Turned by hand, this knob shuts a vacuum pump's air bleed at 0° and opens it at 90° anticlockwise, with a click at each, and comes off at 130° only after a deliberate push. It caps a fixed head 28 mm in diameter, whose top 7 mm is cut to a hexagon 24 mm across flats for a socket, and whose top face is the datum: a 3 mm cross pin lies 10 mm down and stands out 2 mm at both ends. Seen from above and counted from one pin end, a 1.2 mm air hole sits 120° clockwise at 5 mm radius, inside a 3 × 1.5 mm O-ring in a seat 1.15 mm deep, and a 4 mm ball, pushed up with 13 N, sits 90° anticlockwise at 9.5 mm radius. The surrounding cover has a 38.8 mm opening and ends about 1 mm above the head; the head may reach 70 °C, and 4,000 knobs are needed a year.

Valve face, detent and bayonet all fit in one moulding of glass-filled nylon, which stays stiff at 70 °C. Two slides in the mould form the side slots.

The ceiling runs 0.1 mm above the head and squeezes the O-ring to 1.25 mm, or 17%, which shuts the hole. At 90° a groove 2.4 mm wide and 1 mm deep lies over the hole and leads air in from the rim. Two dimples with 45° flanks catch the ball; leaving one takes about 13 N × 9.5 mm = 0.12 N·m, plus friction.

The ball also lifts the knob, so a ledge in each slot bears up against the pin. Past 90° the ledge drops 1.5 mm, the knob rises, and a square step stops it at 108°. Pushed in, it turns on to 130°, where channels let the pin out.

The skirt is hidden in the cover's opening. A bar 41 mm long therefore stands 4 mm above the top as a grip.

The knob can also be put back half a turn out, because the pin and its channels are alike at both ends; with a single groove and pair of dimples it would then neither click nor open the hole. The groove and both dimples are therefore repeated at the same sizes, 180° round the ceiling, so that it works either way. The ball thus also dips 0.4 mm into a groove at 120°; this third catch is lighter than the two dimples and, lying past the stop, is felt only as the knob comes off or goes on.

The model, in FreeCAD:

```python
"""Ballast knob."""

import FreeCAD as App
import Part
from FreeCAD import Vector
from math import cos, radians, sin, sqrt, tan

HEAD_R = 14
HEAD_H = 21
JET_R = 5
BALL_R = 9.5
PIN_Z = 11
PIN_L = 32
KNOB_R, KNOB_H, KNOB_WALL, KNOB_GAP, KNOB_BAR, DIMPLE = 17.5, 20, 2.8, 0.1, (41, 3.6, 2, 4.8), 0.9  # the bar: long, wide, from, high
BALLAST_ON, RELEASE = 90, 130  # the knob clicks in at 0 and at the first; at the second its bayonet lets go, and a socket reaches the body's hexagon
CATCH_AT, CATCH_H, CATCH_RAMP = 108, 1.5, (7, 35)  # between them it rises on its spring to a square stop, and turns on only if pushed in; the ramp: off centre, angle
PIN_AT = 180 + RELEASE / 2


def polar(r, angle, centre=(0, 0)):
    return centre[0] + r * cos(radians(angle)), centre[1] + r * sin(radians(angle))


def slope(length, angle):
    return length * tan(radians(angle))


def slot_outline(length, width, z):
    """A slot along X with round ends, centred on Z."""
    r = width / 2
    x = length / 2 - r
    return Part.Wire([
        Part.LineSegment(Vector(-x, -r, z), Vector(x, -r, z)).toShape(),
        Part.Arc(Vector(x, -r, z), Vector(x + r, 0, z), Vector(x, r, z)).toShape(),
        Part.LineSegment(Vector(x, r, z), Vector(-x, r, z)).toShape(),
        Part.Arc(Vector(-x, r, z), Vector(-x - r, 0, z), Vector(-x, -r, z)).toShape(),
    ])


def rectangle_outline(length, width, r, z):
    """A rectangle along X with rounded corners, centred on Z."""
    x, y = length / 2 - r, width / 2 - r
    centres = [(0, (x, y)), (90, (-x, y)), (180, (-x, -y)), (270, (x, -y))]
    corners = [[Vector(*polar(r, start + angle, centre), z) for angle in (0, 45, 90)] for start, centre in centres]
    edges = []
    for corner, following in zip(corners, corners[1:] + corners[:1]):
        edges.append(Part.Arc(*corner).toShape())
        edges.append(Part.LineSegment(corner[2], following[0]).toShape())
    return Part.Wire(edges)


JET_AT, BALL_AT = PIN_AT - 120, PIN_AT + 90  # toward a flat and a corner of the hexagon


def knob_shapes():
    """The knob's outside, its inside with air grooves, detent dimples and ways out for the stop pin, and one of the two slots for that pin. Its ceiling is z = 0."""
    skirt, bore, ledge = KNOB_WALL - KNOB_H, HEAD_R + 0.12, PIN_Z - HEAD_H - KNOB_GAP - 1.53
    origin, up = Vector(0, 0, 0), Vector(0, 0, 1)

    outside = Part.makeCone(KNOB_R + 0.2, KNOB_R + 0.2 - slope(KNOB_H, 1), KNOB_H, Vector(0, 0, skirt))
    outside = outside.makeFillet(0.7, [e for e in outside.Edges if e.CenterOfMass.z > KNOB_WALL - 0.01])
    length, width, start, height = KNOB_BAR
    inset = 2 * slope(height, 5)
    bar = Part.makeLoft([
        slot_outline(length, width, start),
        slot_outline(length - inset, width - inset, start + height),
    ], True, True)
    outside = outside.fuse(bar).removeSplitter()

    depth = 1 - skirt
    room = Part.makeCone(bore + slope(depth, 0.6), bore, depth, Vector(0, 0, -depth))
    spread = 2 * slope(2, 1)
    groove = Part.makeLoft([
        slot_outline(10.2, 2.4, 1),
        slot_outline(10.2 + spread, 2.4 + spread, -1),
    ], True, True)
    groove = groove.translated(Vector(JET_R + 3.9, 0, 0)).rotated(origin, up, JET_AT - BALLAST_ON)
    spread = slope(ledge + 2 - skirt, 0.6)
    way_out = Part.makeLoft([
        rectangle_outline(PIN_L + 0.5, 3.6, 0.3, ledge + 1),
        rectangle_outline(PIN_L + 0.5 + 2 * spread, 3.6 + 2 * spread, 0.3 + spread, skirt - 1),
    ], True, True)
    way_out = way_out.rotated(origin, up, PIN_AT - RELEASE)
    mouth = 2 * sqrt(2) - 2 + DIMPLE + 0.02  # flanks at 45 degrees
    dimples = [
        Part.makeCone(mouth, mouth - DIMPLE - 0.2, DIMPLE + 0.2, Vector(*polar(BALL_R, BALL_AT - turn), 0))
        for turn in (0, BALLAST_ON)
    ]
    ceiling = [groove] + dimples
    ceiling += [cut.rotated(origin, up, 180) for cut in ceiling]  # the knob also fits half a turn out, and works either way
    room = room.multiFuse([way_out] + ceiling).removeSplitter()

    # the catch, sunk in its ledge
    bottom = ledge - CATCH_H
    apex = (1.5 / sin(radians(PIN_AT - CATCH_AT)), 0)
    points = [apex] + [polar(40, angle, apex) for angle in (PIN_AT - CATCH_AT, 180)] + [apex]
    catch = Part.Face(Part.makePolygon([Vector(x, y, bottom) for x, y in points])).extrude(Vector(0, 0, CATCH_H))
    off_centre, angle = CATCH_RAMP
    ramp = Part.Face(Part.makePolygon([
        Vector(-40, off_centre, ledge),
        Vector(-40, off_centre + CATCH_H / slope(1, angle), bottom),
        Vector(-40, 40, bottom),
        Vector(-40, 40, ledge),
        Vector(-40, off_centre, ledge),
    ])).extrude(Vector(40, 0, 0))
    catch = catch.common(ramp)

    # it also lets the air in
    apex = (1.5 / sin(radians(RELEASE / 2)), 0)
    points = [apex] + [polar(40, angle, apex) for angle in (PIN_AT - RELEASE, 180, PIN_AT)] + [apex]
    slot = Part.Face(Part.makePolygon([Vector(x, y, ledge) for x, y in points])).extrude(Vector(0, 0, 5.5))
    slot = slot.fuse(catch).removeSplitter()
    return outside, room, slot


outside, room, slot = knob_shapes()
knob = outside.cut(room).cut(slot).cut(slot.rotated(Vector(0, 0, 0), Vector(0, 0, 1), 180))

result = knob.removeSplitter()
Part.show(result)
```
